- Drives a toy robot's arm from a push rod, and gives way when a child forces the arm. Two per toy, 200,000 a year.
- Datum: shoulder axis.
- Arm stub: 6.4 round with flats 4.4 apart, 2.0 long between shoulders.
- Push rod: a 3 mm pin, 11 from the axis. The two meet during assembly by a straight push, without tools.
- The rod swings this part 13° each way, 100 times a minute. The arm weighs about 25 g, centred some 45 below the axis, so it needs about 3 N mm.
- A forced arm stops at 16° from rest, so arm and rocker can stand 29° apart. It must return to its place by itself when let go.

It has to be rigid enough to swing the arm and soft enough to let go, so it is a clip. Two jaws grip the stub's flats, and each hangs on a bowed spring 1.6 wide.

The jaws are moulded about 3.8 apart for flats of 4.4, so each is preloaded by 0.3. I estimate 1.2 N a jaw. Acting at the flats' edges, 2.3 from the axis, they hold 2 × 1.2 × 2.3 = 5.5 N mm, nearly twice what the arm needs; this is to be tested.

At 29° the stub's corner stands 2.2 cos 29° + 2.32 sin 29° = 3.05 from the axis, so each jaw opens by a further 0.85. The corner is still on its way up, so the jaws turn the arm back.

Acetal springs back from this again and again. The part is flat, 1.8 thick, and injection moulded. Its eye is 3.14 across with a 2.8 mouth that snaps over the rod's pin.

The model, in FreeCAD:

```python
"""Rocker. Two bowed jaws on the stub's flats. An arm that is forced to its stop spreads them by 0.85 each at most, and they centre it again when it is let go."""

import math

import FreeCAD as App
import Part
from FreeCAD import Vector

ROCKER_LENGTH = 11
GRIP_FLATS = 4.4
CRANK_PIN_D = 3
ROCKER_T = 1.8
ROCKER_EYE_D = 5.8
ROCKER_MOUTH = 2.8
JAW_T = 1.6
JAW_BOW = (7.7, 8.2)
JAW_GRIP = 0.3


def prism(points):
    wire = Part.makePolygon([Vector(x, y, 0) for x, y in points + points[:1]])
    return Part.Face(wire).extrude(Vector(0, 0, ROCKER_T))


jaw, mouth, (bar, bow) = GRIP_FLATS / 2 - JAW_GRIP, ROCKER_MOUTH / 2, JAW_BOW

# the bowed strip, JAW_T wide, with its bend of radius JAW_T along the middle
foot = Vector(1.6, (GRIP_FLATS + JAW_T) / 2, 0)
slope = math.atan2(bow - foot.y, bar - foot.x)
bend = math.pi / 2 + slope
centre = Vector(bar - JAW_T, bow - JAW_T / math.tan((math.pi - bend) / 2), 0)


def around(point, radius, angle):
    return point + Vector(radius * math.cos(angle), radius * math.sin(angle), 0)


outer, inner = 1.5 * JAW_T, 0.5 * JAW_T
p1 = Vector(bar + JAW_T / 2, 0, 0)
p2 = around(centre, outer, 0)
p3 = around(centre, outer, bend)
p4 = around(foot, JAW_T / 2, bend)
p5 = around(foot, -JAW_T / 2, bend)
p6 = around(centre, inner, bend)
p7 = around(centre, inner, 0)
p8 = Vector(bar - JAW_T / 2, 0, 0)
strip = Part.Wire([
    Part.LineSegment(p1, p2).toShape(),
    Part.Arc(p2, around(centre, outer, bend / 2), p3).toShape(),
    Part.LineSegment(p3, p4).toShape(),
    Part.LineSegment(p4, p5).toShape(),
    Part.LineSegment(p5, p6).toShape(),
    Part.Arc(p6, around(centre, inner, bend / 2), p7).toShape(),
    Part.LineSegment(p7, p8).toShape(),
    Part.LineSegment(p8, p1).toShape(),
])
strip = Part.Face(strip).extrude(Vector(0, 0, ROCKER_T))
grip = prism([(2.2, 3.6), (-4, 3.2), (-4.6, 2.2), (-3.6, 1.1), (-3, 1.1), (-2.6, jaw - 0.1), (2.45, jaw + 0.1), (2.9, 1.3), (3.9, 1.3)])
half = strip.fuse(grip)
other_half = half.mirror(Vector(0, 0, 0), Vector(0, 1, 0))

# the eye snaps on the push rod's pin
pin = Vector(ROCKER_LENGTH, 0, 0)
eye = Part.makeCylinder(ROCKER_EYE_D / 2, ROCKER_T, pin)
bore = Part.makeCylinder(CRANK_PIN_D / 2 + 0.07, ROCKER_T, pin)
opening = prism([(0, -mouth), (1.2, -mouth), (3.2, -2.6), (3.2, 2.6), (1.2, mouth), (0, mouth)]).translated(pin)

rocker = half.multiFuse([other_half, eye]).removeSplitter()
rocker = rocker.cut(bore).cut(opening).removeSplitter()

# the two corners between the bar and the eye
corners = [
    e for e in rocker.Edges
    if abs(e.CenterOfMass.x - (bar + JAW_T / 2)) < 0.01 and 1 < abs(e.CenterOfMass.y) < 2
]
rocker = rocker.makeFillet(0.6, corners)

result = rocker
Part.show(result)
```
